Each shoulder reducer of a palletizing robot sits in an oil-filled bore in the frame. This part closes the bore and carries the servo motor. Take the frame's face as datum. The bore is 400 mm, with a lead-in 3 mm deep at 30° for an O-ring, and has sixteen M12 tapped holes on a 430 mm circle round it, the first 11.25° from the vertical. Gears and bolt heads inside come to within 19 mm of the face; the gear teeth to be driven lie 19 to 37 mm below it. The motor has a 130 mm pilot, four M12 screws on a 215 mm circle and a body 184 mm square; its own shaft seal, and an O-ring round the pilot in its mounting face, keep the oil in. Its 40 mm pinion ends 84 mm ahead of its mounting face and is toothed over the last 25 mm. The motor weighs 30 kg, overhangs horizontally and gives 100 N m at peak. Oil must be filled, levelled and drained from outside. Hosed down; 800 a year.

The pinion decides the height. With the motor's face 45 mm above the frame, the teeth lie 14 to 39 mm below it and cover the gears. Only the middle needs that height, so a 256 mm boss carries the motor and the rest is 25 mm thick, hollowed to a 15 mm web.

Ductile iron, sand-cast, gives boss, web and rim in one piece, and is stiff under the overhanging motor. Both sides are milled and the holes drilled in a jig. A 399.8 mm spigot, 12 deep, centres it in the bore, and a groove 4 wide in the spigot takes an O-ring. At each of the sixteen rim screws a scallop leaves 12 mm of metal, so that the heads lie below the surface. The pinion passes through a 76 mm hole. Three M20x1.5 ports stand at 176 mm radius, clear of the motor's corners at 130: one high, one at the side for the level, one low.

The model, in CadQuery:

```python
"""Motor flange. z = 0 is the frame's face, and z points out toward the motor; on the robot z lies level and y points up."""

import math
import cadquery as cq


def polar(radius, angle):
    return radius * math.cos(math.radians(angle)), radius * math.sin(math.radians(angle))


def circle_of(count, radius, start=0):
    return [polar(radius, start + 360 * k / count) for k in range(count)]


LEAD_IN, SPOT_FACE = 1, 2
WIDE_SLIP = 0.2
GLAND = 2.4  # depth of a groove, 4 wide, that squeezes a 3 mm O-ring by a fifth
PITCH = {3: 0.5, 4: 0.7, 5: 0.8, 6: 1, 8: 1.25, 10: 1.5, 12: 1.75, 16: 2, 20: 2.5, 24: 3}
CLEAR = {3: 3.4, 4: 4.5, 5: 5.5, 6: 6.6, 8: 9, 10: 11, 12: 13.5, 16: 17.5, 20: 22, 24: 26}
MOTOR_PILOT, MOTOR_PCD, MOTOR_SCREW = 130, 215, 12
FLANGE_D, FLANGE_T, FLANGE_BOSS, FLANGE_PILOT = 464, 25, (256, 45), (400, 12)
PINION_HOLE = 76
FLANGE_SCREWS = circle_of(16, 215, 11.25)
FLANGE_SCALLOP = (30, 12)  # width, metal left under the screw
OIL_PLUGS = [polar(176, a) for a in (90, 150, 270)]


def spun(profile):
    """A profile of corners (radius, z) revolved about z."""
    return cq.Workplane("XZ").polyline(profile).close().revolve(360, (0, 0, 0), (0, 1, 0))


def rim(radius):
    """Picks the circular edges of this radius."""
    return lambda e: e.geomType() == "CIRCLE" and abs(e.radius() - radius) < 1e-3


def tapped_hole(d, depth):
    """A blind tapped hole, down from z = 0; threads are plain, at their major diameter."""
    drill, deep = d - PITCH[d], depth + 3 * PITCH[d]
    return spun([
        (0, 2), (d / 2, 2), (d / 2, -depth), (drill / 2, -depth), (drill / 2, -deep),
        (0, -deep - drill / 2 * math.tan(math.radians(20))),
    ])


def motor_flange_body():
    radius, (boss, high), (pilot, deep) = FLANGE_D / 2, FLANGE_BOSS, FLANGE_PILOT
    spigot = (pilot - WIDE_SLIP) / 2
    groove = pilot / 2 - GLAND
    seat = MOTOR_PILOT / 2
    body = spun([
        (PINION_HOLE / 2, 10),
        (pilot / 2 - 9, 10),
        (pilot / 2 - 8, -deep),
        (spigot - LEAD_IN, -deep),
        (spigot, -deep + LEAD_IN),
        (spigot, -8),
        (groove, -8),
        (groove, -4),
        (spigot, -4),
        (spigot, 0),
        (radius, 0),
        (radius - 1, FLANGE_T),
        (boss / 2 + 3, FLANGE_T),
        (boss / 2, high),
        (seat + LEAD_IN, high),
        (seat, high - LEAD_IN),
        (seat, high - 6),
        (PINION_HOLE / 2, high - 6),
    ])
    body = body.edges().filter(rim(pilot / 2 - 9)).fillet(2)
    body = body.edges().filter(rim(radius - 1)).fillet(5)
    body = body.edges().filter(rim(boss / 2 + 3)).fillet(6)

    width, metal = FLANGE_SCALLOP
    scallop = (
        cq.Workplane("XY")
        .slot2D(30 + width, width)
        .extrude(FLANGE_T + 1 - metal - SPOT_FACE, taper=5)
        .faces(">Z").edges().fillet(3)
        .rotate((0, 0, 0), (1, 0, 0), 180)
        .val()
    )
    scallops = (
        cq.Workplane("XY", origin=(0, 0, FLANGE_T + 1))
        .polarArray(math.hypot(*FLANGE_SCREWS[0]) + 15, 11.25, 360, 16)
        .eachpoint(lambda loc: scallop.moved(loc), useLocalCoordinates=True)
    )
    return body.cut(scallops)


screw_hole = tapped_hole(MOTOR_SCREW, 1.75 * MOTOR_SCREW).val()
motor_screws = (
    cq.Workplane("XY", origin=(0, 0, FLANGE_BOSS[1]))
    .pushPoints(circle_of(4, MOTOR_PCD / 2, 45))
    .eachpoint(lambda loc: screw_hole.moved(loc), useLocalCoordinates=True)
)

flange = (
    motor_flange_body()
    .cut(motor_screws)
    .copyWorkplane(cq.Workplane("XY", origin=(0, 0, FLANGE_SCALLOP[1] + SPOT_FACE)))
    .pushPoints(FLANGE_SCREWS)
    .cboreHole(CLEAR[12], 20, SPOT_FACE)
    .copyWorkplane(cq.Workplane("XY", origin=(0, 0, FLANGE_T)))
    .pushPoints(OIL_PLUGS)
    .cboreHole(20, 27, SPOT_FACE)
)

result = flange
```
